- Carries one end of a tube furnace's round body inside the base, and one end of a heat shield below it.
- Datum: the furnace axis and the inner face of the base's flat end wall, to which the cradle is fixed.
- Body: steel shell 422 mm across. It bears 18° to each side of its lowest line, with an M6 bolt from inside the shell at each place, 21.5 mm from the wall.
- Heat shield: underside 270 mm below the axis; M4 screws from above, 64 mm to each side and 56.5 mm from the wall.
- Room: 184 mm between the base's front and rear lips.
- Load: a quarter of 64 kg at each bearing, 165 N square to the shell, anywhere along it. At one end the shell grows 2.2 mm and drags with about 70 N a bearing.
- Shell here: about 150 °C, estimated.
- Yearly need: 120.

Two bearings for the shell and two for the shield can all be tabs of one web. I laser-cut it from S235 and fold up four tabs, which suits 120 a year.

The saddles are tilted 18° to meet the shell squarely. Each is 30 mm wide and 36 mm long, so 14.5 mm lies beyond the bolt. The worst load sits at the tip, 33.3 mm from the web: 165 × 33.3 / (30 × 2.66² / 6) = 155 MPa, against a yield of 235. In 2 mm sheet it would be 280 MPa, and the saddle would bend.

The ledges are 68 mm long to reach the shield's screws. Saddles and ledges have holes for pressed-in nuts, because their undersides are hard to reach once the base is closed.

The web's edges stop 10.6 mm short of the fold lines. Each tab then bends along its own short straight line, although the web's top is an arc.

CAD program (CadQuery, mm):

```python
"""Cradle. About the furnace's axis: a web with two saddles for the shell and two ledges for the heat shield.

y is up; z runs along the axis, inward from the inner face of the base's end wall.
"""

import cadquery as cq

LENGTH = 940  # of base and shell alike
BASE_T = 1.52  # also the inside radius of its bends
INNER_LENGTH = LENGTH - 2 * BASE_T
CRADLE_T, CRADLE_W, CRADLE_ANGLE = 2.66, 176, 18
SADDLE_W, SADDLE_L = 30, 36
LEDGE_W, LEDGE_L = 36, 68
SHIELD_Z = 215
SHIELD_SCREW_X, SHIELD_SCREW_Y = 412, 64
AXIS_Z = 485
SHELL_R = 211
BOLT_X = 447
M4 = 4
M6 = 6
CLINCH = {M4: (5.4, 7.9, 2), M6: (8.7, 11, 4)}  # hole, body, height


def folded(y, foot, height, width, t, hole, hole_z):
    """Flange along z with its outer face at y and a foot along y, bent at an inside radius of one thickness."""
    inner = y + (t if foot > 0 else -t)
    flange = (
        cq.Workplane("YZ")
        .polyline([(y, 0), (y + foot, 0), (y + foot, t), (inner, t), (inner, height), (y, height)])
        .close()
        .extrude(width / 2, both=True)
        .edges(cq.selectors.NearestToPointSelector((0, inner, t)))
        .fillet(t)
        .edges(cq.selectors.NearestToPointSelector((0, y, 0)))
        .fillet(2 * t)
    )
    drill = cq.Workplane("XZ", origin=(0, y, hole_z)).circle(hole / 2).extrude(2 * t, both=True)
    return flange.cut(drill)


ledge = SHIELD_Z - CRADLE_T - AXIS_Z
root = 4 * CRADLE_T  # the web ends this far from each fold

saddle = folded(
    -SHELL_R, -2 * root, SADDLE_L, SADDLE_W, CRADLE_T, CLINCH[M6][0], INNER_LENGTH / 2 - BOLT_X
)
shelf = folded(
    ledge, 2 * root, LEDGE_L, LEDGE_W, CRADLE_T, CLINCH[M4][0], INNER_LENGTH / 2 - SHIELD_SCREW_X
)

part = (
    cq.Workplane("XY", origin=(0, ledge + root, 0))
    .box(CRADLE_W, -SHELL_R - ledge, CRADLE_T, centered=(True, False, False))
    .cut(cq.Workplane("XY").circle(SHELL_R + root).extrude(CRADLE_T))
)
for side in (-1, 1):
    part = part.union(saddle.rotate((0, 0, 0), (0, 0, 1), side * CRADLE_ANGLE))
    part = part.union(shelf.translate((side * SHIELD_SCREW_Y, 0, 0)))

result = part
```
